- Spaces 14 magnets evenly in a motor's rotor while their glue sets, and stays in for good.
- Datum: a step inside the rotor, 43 inside and 46 outside. The rotor's 46 bore runs on from it.
- Magnets: arcs of 21°, inner radius 20.5, outer radius 22.94, 35 long. To line up with the stator, they begin 1.5 mm from the step.
- Stator: 40 across, standing still inside the magnets.
- It carries no load once the glue is hard, apart from its own weight at 2,400 rpm.
- Hot oil, up to 85 °C.
- 400 a year, so tooling is hard to justify.

A small ring with 14 thin teeth, no real load and 400 a year suits laser-sintered PA12: no tool, and the nylon bears hot oil.

The ring is 1.5 thick, so it also sets the magnets' distance from the step. It is 45.7 across in the 46 bore.

Between neighbouring magnets 360/14 - 21 = 4.7° is free, which is 1.69 mm at their inner radius. The teeth are 1.5 wide, leaving about 0.1 mm a side for the grain of the print. They are 30 long against the magnets' 35. That guides nearly the whole length and keeps the tips back from the open end.

The bore is 42, so the teeth lie 0.5 mm behind the magnets' faces and 1 mm from the stator. A rough spot on the print can't rub.

The model, in FreeCAD:

```python
"""Magnet comb. Lies on the bell's step; its teeth stand between the magnets and space them evenly."""

import FreeCAD as App
import Part
from FreeCAD import Vector

POLES = 14
MAGNET_ARC = 21
COMB_D, COMB_BORE, COMB_T, COMB_L, COMB_TOOTH = 45.7, 42, 1.5, 30, 1.5

height = COMB_T + COMB_L

# The plate and teeth are oversized radially; the tube trims them to the ring
plate = Part.makeCylinder(COMB_D, COMB_T, Vector(0, 0, -COMB_T))
tooth = Part.makeBox(COMB_D / 2, COMB_TOOTH, height, Vector(COMB_BORE / 4, -COMB_TOOTH / 2, -height))
start = (MAGNET_ARC + 360 / POLES) / 2
teeth = [tooth.rotated(Vector(0, 0, 0), Vector(0, 0, 1), start + i * 360 / POLES) for i in range(POLES)]

tube = Part.makeCylinder(COMB_D / 2, height, Vector(0, 0, -height))
tube = tube.cut(Part.makeCylinder(COMB_BORE / 2, height + 2, Vector(0, 0, -height - 1)))

comb = plate.multiFuse(teeth).removeSplitter().common(tube).removeSplitter()

result = comb
Part.show(result)
```
